The middle section of a micro servo's housing carries everything inside. Datum: middle of its lower rim, x along the length, z up; sizes in mm.
- Bottom cover: 23.2 x 12.5 rim at z 0. Top cover: 23.0 x 12.3 rim at z 10.5.
- Motor at x 6.3, shaft up, front face at z 9.3: 10 round, flats 8 apart along x, 12 long, boss 4 x 0.5.
- Potentiometer at x -5.3, face at z 9.3: 9 round, 4 high, bush 3.0, peg 1.0 at y 3.1.
- Steel gear pin, 1.2 x 14, at x 0.7, foot at z 6.9. A 9.7 wheel turns on it from z 10.7.
- Another gear runs on the potentiometer's axis from z 11.8. The output gear turns just above it, and pushing the horn onto the output presses both down with up to 30 N.
- Circuit board, 12.3 x 10 with its corners notched 2.0 square, centred at x -4.05, upper face at z 0.8.
- Four 1 mm screws pass through at x ±10.1, y ±4.75.
- Last mesh loads the pin with up to 36 N, shared with the top cover.
- Motor and potentiometer must stay put during assembly.
- 1,000,000 a year; outside scars may lie only under the side labels.

Parts arrive from both sides, so this is a tube with a 1.2 mm deck across it, moulded in ABS with 1.05 mm walls. The gate is on a side wall, where a label hides it.

The motor's boss is a light press in the deck. A partition and two ribs grip its flats by 0.04 mm a side, so it stays while the gears go on. Three ribs stand 0.1 mm into the potentiometer's place and crush to hold it, and a hole for its peg sets its angle.

The pin sits 3.8 mm deep in a boss with a closed floor, which keeps it from dropping through. A raised saddle carries the gear on the potentiometer's axis. It is open toward +x, because the 9.7 mm wheel sweeps through that side.

One rib and two ledges seat the board while it is soldered. Six lugs above and two pegs below locate the covers, so the screws only clamp.

CAD program (CadQuery, mm):

```python
"""Middle case. Deck with the seats of motor, potentiometer, board and gear pin. Origin: middle of the lower seam.
The named heights of seams, deck, gears, pin and board count from the housing's base, 5.2 below the origin."""

import cadquery as cq
from math import cos, radians, sin, tan

LENGTH = 23.2
WIDTH = 12.5
CORNER_R = 0.9
WALL = 1.05
DECK = 1.2
INSIDE_R = 0.3
DRAFT = 0.5
LOWER_SEAM = 5.2
UPPER_SEAM = 15.7
DECK_UNDER = UPPER_SEAM - DECK
SCREW_PITCH = (20.2, 9.5)
SCREW_CLEAR_D = 1.15
COLUMN_D = 3.1
LUG_L, LUG_T, LUG_H, LUG_PITCH, LUG_PLAY = 3, 1.2, 1.0, 12.4, 0.05
PEG_X = 2.0
PEG_PITCH = 9.4
PEG_D = 1.2
PEG_H = 1.0
SEAT_PLAY = 0.1
LEAD_IN = 0.3
PRESS = 0.012  # plastic on a shaft is tight by this share of the diameter; that only centres it, and flats, floors or ribs hold it
CRUSH, MOTOR_GRIP = 0.1, 0.04  # how far the ribs stand into the potentiometer's place, and into the motor's


def axis_distance(pinion, wheel, module):
    return module * (pinion + wheel) / 2


MESH_1 = (9, 47, 0.2)  # pinion, wheel, module
MESH_4 = (8, 24, 0.375)
OUTPUT_X = -5.3
PIN_X = OUTPUT_X + axis_distance(*MESH_4)
MOTOR_X = PIN_X + axis_distance(*MESH_1)
GEAR_1_Z = 15.9
GEAR_2_Z = 17.0
PIN_D = 1.2
PIN_Z = 12.1
PIN_BOSS_D = 2.8
SADDLE_D = 5.0
SADDLE_OPENING = 130
MOTOR_D = 10
MOTOR_FLATS = 8
MOTOR_BOSS_D = 4
PARTITION_H = 6
RIB_W = 1.2
RIB_PITCH = 4.0
POT_D, POT_H = 9.0, 4
CRUSH_RIB_ANGLE = 75  # of the two on the side walls
POT_BUSH_D = 3.0
POT_PEG_D = 1.0
POT_PEG_OFFSET = 3.1
BOARD_W = 10.0
BOARD_T = 0.8
BOARD_X = -4.05
BOARD_Z = LOWER_SEAM
LEDGE_PITCH = 5.0
UP, DOWN = (0, 0, 1), (0, 0, -1)


def lean(height):
    """How far a drafted face moves over this height."""
    return height * tan(radians(DRAFT))


def girth(z, inset=0):
    """Length and width of the case at height z above the housing's base, this far inside its skin."""
    less = 2 * (lean(abs(z - LOWER_SEAM)) + inset)
    return LENGTH - less, WIDTH - less


def polar(radius, angle):
    return radius * cos(radians(angle)), radius * sin(radians(angle))


def drafted_round(diameter, z0, z1, places=((0, 0),)):
    """Round bosses or holes that have this diameter at z0 and narrow toward z1."""
    height = abs(z1 - z0)
    cone = cq.Solid.makeCone(
        diameter / 2, diameter / 2 - lean(height), height, cq.Vector(0, 0, z0), cq.Vector(0, 0, z1 - z0)
    )
    return cq.Workplane().pushPoints(places).eachpoint(lambda place: cone.moved(place))


def drafted_block(length, width, z0, z1, places=((0, 0),)):
    """Ribs or pockets that have this size at z0 and narrow toward z1."""
    return (
        cq.Workplane(origin=(0, 0, z0))
        .pushPoints(places)
        .rect(length, width)
        .extrude(z1 - z0, taper=DRAFT)
    )


def led_hole(part, mouth, facing, diameter, depth, lead_in=LEAD_IN):
    """A hole with a lead-in at its mouth."""
    return (
        part.copyWorkplane(cq.Workplane(cq.Plane(mouth, (1, 0, 0), facing)))
        .pushPoints([(0, 0)])
        .cskHole(diameter, diameter + lead_in, 60, depth)
    )


SCREWS = [(i * SCREW_PITCH[0] / 2, j * SCREW_PITCH[1] / 2) for i in (-1, 1) for j in (-1, 1)]
PEGS = [(PEG_X, k * PEG_PITCH / 2) for k in (-1, 1)]
OUTPUT_AXIS, PIN_AXIS, MOTOR_AXIS = [(OUTPUT_X, 0)], [(PIN_X, 0)], [(MOTOR_X, 0)]
LEDGES = [(BOARD_X + LEDGE_PITCH / 2, j * BOARD_W / 2) for j in (-1, 1)]


def room_with_columns(length, width, height, columns):
    """The hollow of a case piece, from its open rim up to its floor, less the columns that stand in it."""

    def outline(z):
        inset = lean(z)
        return (
            cq.Sketch()
            .rect(length - 2 * inset, width - 2 * inset)
            .push(columns)
            .circle(COLUMN_D / 2 + inset, mode="s")
            .clean()
            .reset()
            .vertices()
            .fillet(INSIDE_R + 0.1 - inset)
            .moved(cq.Location((0, 0, z)))
        )

    return (
        cq.Workplane()
        .placeSketch(outline(0), outline(height))
        .loft(ruled=True)
        .faces(">Z")
        .edges()
        .fillet(INSIDE_R)
    )


top, under = UPPER_SEAM - LOWER_SEAM, DECK_UNDER - LOWER_SEAM
room = girth(LOWER_SEAM, WALL)
motor_side, bush_seat, board_seat = MOTOR_FLATS / 2 - MOTOR_GRIP, POT_BUSH_D * (1 - PRESS), BOARD_Z + BOARD_T - LOWER_SEAM

case = (
    cq.Workplane()
    .placeSketch(cq.Sketch().rect(LENGTH, WIDTH).vertices().fillet(CORNER_R))
    .extrude(top, taper=DRAFT)
    .cut(room_with_columns(*room, under, SCREWS + PEGS))
)

# The motor's round sides lie against four columns; the partition and two ribs grip its flats
motor_room = drafted_block(*room, 0, under).intersect(
    drafted_round(MOTOR_D + SEAT_PLAY + 2 * lean(under), 0, under, MOTOR_AXIS)
)
ribs = [(MOTOR_X + motor_side + WALL / 2, k * RIB_PITCH / 2) for k in (-1, 1)]
case = (
    case.cut(motor_room)
    .union(drafted_block(RIB_W, PEG_PITCH, under, under - PARTITION_H, [(MOTOR_X - motor_side - RIB_W / 2, 0)]))
    .union(drafted_block(WALL, RIB_W, under, under - PARTITION_H, ribs))
)

# Crush ribs on three walls grip the potentiometer
rib_circle = (POT_D + RIB_W) / 2 - CRUSH
x, y = polar(rib_circle, CRUSH_RIB_ANGLE)
case = case.union(drafted_round(RIB_W, under, under - POT_H, [(OUTPUT_X + x, k * y) for k in (-1, 1)]))

# The end wall's rib runs on down to the board, which seats on it and on two ledges while it is soldered
case = case.union(drafted_round(RIB_W, under, board_seat, [(OUTPUT_X - rib_circle, 0)])).union(
    drafted_block(RIB_W, RIB_W, under, board_seat, LEDGES)
)

# The pin's boss, and the pad that the first gear runs on
case = case.union(drafted_round(PIN_BOSS_D, under, PIN_Z - LOWER_SEAM - WALL, PIN_AXIS)).union(
    drafted_round(PIN_BOSS_D, top, GEAR_1_Z - LOWER_SEAM, PIN_AXIS)
)

# Lugs and pegs, each with a lead-in
inner_l, inner_w = girth(UPPER_SEAM, WALL + LUG_PLAY + LUG_T / 2)
deck = cq.Workplane(origin=(0, 0, top))
side_lugs = deck.rarray(LUG_PITCH, inner_w, 2, 2).rect(LUG_L, LUG_T).extrude(LUG_H)
end_lugs = (
    cq.Workplane(origin=(0, 0, top))
    .pushPoints([(-inner_l / 2, 0), (inner_l / 2, 0)])
    .rect(LUG_T, LUG_L)
    .extrude(LUG_H)
)
case = case.union(side_lugs).union(end_lugs).faces(">Z").edges().chamfer(LEAD_IN)
pegs = cq.Workplane().pushPoints(PEGS).circle(PEG_D / 2).extrude(-PEG_H)
case = case.union(pegs).faces("<Z").edges().chamfer(LEAD_IN)

# The second gear runs on a saddle, which also stops the output while its horn is pushed on; it opens toward the first wheel
saddle_top = GEAR_2_Z - LOWER_SEAM
saddle_lean = lean(saddle_top - top)
opening = (
    cq.Workplane(origin=(OUTPUT_X - saddle_lean / sin(radians(SADDLE_OPENING / 2)), 0, saddle_top))
    .polyline([(0, 0), polar(2 * SADDLE_D, -SADDLE_OPENING / 2), polar(2 * SADDLE_D, SADDLE_OPENING / 2)])
    .close()
    .extrude(top - saddle_top, taper=DRAFT)
)
saddle = (
    drafted_round(SADDLE_D, top, saddle_top, OUTPUT_AXIS)
    .cut(drafted_round(bush_seat + 2 * saddle_lean, saddle_top, top, OUTPUT_AXIS))
    .cut(opening)
)
case = case.union(saddle)

# Seats of the pin, the motor's short boss, and the potentiometer's bush and peg
case = led_hole(case, (PIN_X, 0, GEAR_1_Z - LOWER_SEAM), UP, PIN_D * (1 - PRESS), GEAR_1_Z - PIN_Z)
case = led_hole(case, (MOTOR_X, 0, under), DOWN, MOTOR_BOSS_D * (1 - PRESS), DECK, LEAD_IN / 3)
case = led_hole(case, (OUTPUT_X, 0, under), DOWN, bush_seat, DECK)
case = led_hole(case, (OUTPUT_X, POT_PEG_OFFSET, under), DOWN, POT_PEG_D + SEAT_PLAY, DECK)

# The pegs' columns are cored from the deck, the screws' holes from both ends
case = case.cut(drafted_round(PEG_D, top, WALL, PEGS))
for end in (0, top):
    case = case.cut(drafted_round(SCREW_CLEAR_D + 2 * lean(top / 2), end, top / 2, SCREWS))

result = case
```
